Each moulded tray of a delivery robot, 430 × 418 mm with 75 mm corners and a 2.5 mm skirt, needs a stiff support under it for 10 kg of food. The datum is the middle of the tray's underside. Upright faces stand 420 mm apart fore and aft, with M5 threads behind them at −60, 0 and 60 mm across, 21 mm up; the support must slide in sideways between them. In front, 17 mm up, a 10 mm electrical contact faces it at −23 mm and a mould gate's stub at +23 mm. The support holds the pad that the contact presses on, also 10 mm, flush with its front face. The tray has bosses for 2.9 mm screws at x ±150, y −150, 0 and 150, and a 3.8 mm locating stub in the middle. Its skirt has a notch in the middle of each end, 137 mm wide and 28.5 mm high. It gets wet. We need 8,000 a year.

Sheet with a tab bent up at each end carries the load straight into the screws and needs no press tool. I use 2.5 mm 5052: it bends without cracking and resists wet. With 115 N of food and tray spread over it and the ends free to turn, the bare sheet sags about 3 mm. With the ends held, the bends see 28 MPa.

It measures 419 mm over the tabs, so it slides in with 1 mm of play. The tabs are 136 mm wide and 28 mm high, with 5.5 mm holes for the M5 screws and 3 mm reliefs beside the bends. The front tab has a 10.2 mm hole for the contact's pad and a 7 mm one that clears the gate's stub. The outline stays 0.3 mm inside the tray's skirt.

The middle hole, 4.4 mm, locates the tray. The six others are 3.6 mm, to take up its shrinkage.

CAD program (build123d, mm):

```python
"""Tray carrier."""

import math
from build123d import *

GAP = 0.3  # play between tray and carrier
SIDES = (1, -1)  # left, right
Y = Vector(0, 1, 0)
CLEAR = {3: 3.4, 4: 4.5, 5: 5.5, 6: 6.6}  # clearance holes by thread
GATE_ROOM = 7
LINER_Y = 210
TRAY_HALF = 215
TRAY_CORNER = 75
TRAY_WALL = 2.5
SHIM_T = 1  # a tray slides in with this play; a shim of 0.5, 1 or 1.5 then fills it at the rear
CARRIER_END = LINER_Y - SHIM_T / 2
TRAY_END = CARRIER_END - GAP
TRAY_SCREW_XS, TRAY_SCREW_Z = (-60, 0, 60), 21  # M5, through the tabs
CARRIER_T, TAB_HALF, TAB_TOP = 2.5, 68, 28
STUB_D = 3.8  # the stub of the tray's sprue stands in a hole of the carrier, and locates it
GATE_X, GATE_Z = 23, 17  # the gate's stub on the front upright face, at a hole of the carrier's tab
CARRIER_SCREWS = [(x, y) for x in (-150, 150) for y in (-150, 0, 150)]
CARRIER_HOLE = 3.6  # ISO 273 coarse, for the scatter of the tray's shrinkage
FEED_X = -23
FEED_Z = 17
FEED_D = 10


def contour(points, place):
    """A closed wire through (u, v) or (u, v, corner radius); place(u, v) sets it in space."""
    corners = []
    for before, here, after in zip(points[-1:] + points[:-1], points, points[1:] + points[:1]):
        at, radius = Vector(here[:2]), here[2] if len(here) > 2 else 0
        if radius <= 0:
            corners.append([at])
            continue
        back, on = (Vector(before[:2]) - at).normalized(), (Vector(after[:2]) - at).normalized()
        half = math.acos(back.dot(on)) / 2
        run = radius / math.tan(half)
        corners.append([at + back * run, at + (back + on).normalized() * (radius / math.sin(half) - radius), at + on * run])
    corners = [[Vector(place(p.X, p.Y)) for p in corner] for corner in corners]
    edges = []
    for corner, following in zip(corners, corners[1:] + corners[:1]):
        if len(corner) == 3:
            edges.append(Edge.make_three_point_arc(*corner))
        if (following[0] - corner[-1]).length > 1e-6:
            edges.append(Edge.make_line(corner[-1], following[0]))
    return Wire(edges)


def inset(points, by):
    """An anticlockwise contour, moved inward."""
    moved = []
    for before, here, after in zip(points[-1:] + points[:-1], points, points[1:] + points[:1]):
        a, b = (Vector(here[:2]) - Vector(before[:2])).normalized(), (Vector(after[:2]) - Vector(here[:2])).normalized()
        shift = Vector(-a.Y - b.Y, a.X + b.X) * (by / (1 + a.dot(b)))
        radius = here[2] - math.copysign(1, a.cross(b).Z) * by if len(here) > 2 and here[2] else 0
        moved.append((here[0] + shift.X, here[1] + shift.Y, radius and max(radius, 0.5)))
    return moved


def both_sides(right):
    """The anticlockwise contour whose right half is given from the bottom up."""
    return right + [(-p[0], *p[1:]) for p in reversed(right)]


def oblong(half_u, half_v, radius, u=0, v=0):
    return [(u + a * half_u, v + b * half_v, radius) for a, b in ((1, -1), (1, 1), (-1, 1), (-1, -1))]


def at_x(x):
    return lambda y, z: (x, y, z)


def at_y(y):
    return lambda x, z: (x, y, z)


def at_z(z):
    return lambda x, y: (x, y, z)


def across(points, x0=-400, x1=400):
    """A side profile (y, z), extruded along x."""
    return Solid.extrude(Face(contour(points, at_x(x0))), (x1 - x0, 0, 0))


def rod(start, way, diameter, length, taper=0.0):
    """A cylinder from start along way, or a cone whose radius shrinks by taper a millimetre."""
    plane = Plane(start, z_dir=way)
    return Solid.make_cone(diameter / 2, diameter / 2 - taper * length, length, plane) if taper else Solid.make_cylinder(diameter / 2, length, plane)


def flat(points):
    return Face(contour(points, at_z(0)))


def bent(line, thickness, radius):
    """The section of a strip that lies to the left of a line of corners."""
    points = [Vector(p) for p in line]
    ways = [(b - a).normalized() for a, b in zip(points, points[1:])]
    near, far = [], []
    for point, a, b in zip(points, ways[:1] + ways, ways + ways[-1:]):
        turn = a.cross(b).Z
        other = point + Vector(-a.Y - b.Y, a.X + b.X) * (thickness / (1 + a.dot(b)))
        near.append((point.X, point.Y, (radius + thickness * (turn > 0)) * (abs(turn) > 0.01)))
        far.append((other.X, other.Y, (radius + thickness * (turn < 0)) * (abs(turn) > 0.01)))
    return near + far[::-1]


CARRIER_IN, CARRIER_RELIEF = TRAY_WALL + GAP, (3, 6.5)  # reliefs: wide, deep


def carrier_plate():
    """The flat part of a tray's carrier."""
    with BuildSketch() as plate:
        add(flat(inset(oblong(TRAY_HALF, TRAY_END, TRAY_CORNER), CARRIER_IN)))
        for way in SIDES:
            add(flat(oblong(TAB_HALF, 5, 0, v=way * (CARRIER_END - 2 * CARRIER_T + 5))), mode=Mode.SUBTRACT)
            add([flat(oblong(CARRIER_RELIEF[0] / 2, CARRIER_RELIEF[1], 0, side * (TAB_HALF + CARRIER_RELIEF[0] / 2), way * CARRIER_END)) for side in SIDES], mode=Mode.SUBTRACT)
        with Locations(*CARRIER_SCREWS):
            Circle(CARRIER_HOLE / 2, mode=Mode.SUBTRACT)
    return plate.sketch


with BuildPart() as carrier:
    extrude(carrier_plate(), CARRIER_T)
    tabs = across(bent([(-CARRIER_END, TAB_TOP), (-CARRIER_END, 0), (CARRIER_END, 0), (CARRIER_END, TAB_TOP)], CARRIER_T, CARRIER_T), -TAB_HALF, TAB_HALF)
    add(tabs & Solid.extrude(Face(contour(both_sides([(TAB_HALF, -1), (TAB_HALF, TAB_TOP, 6)]), at_y(-250))), Y * 500))
    add([rod((x, -250, TRAY_SCREW_Z), Y, CLEAR[5], 500) for x in TRAY_SCREW_XS], mode=Mode.SUBTRACT)
    add([rod((FEED_X, -250, FEED_Z), Y, FEED_D + 0.2, 60), rod((GATE_X, -250, GATE_Z), Y, GATE_ROOM, 60)], mode=Mode.SUBTRACT)
    Hole(STUB_D / 2 + GAP)

result = carrier.part
```
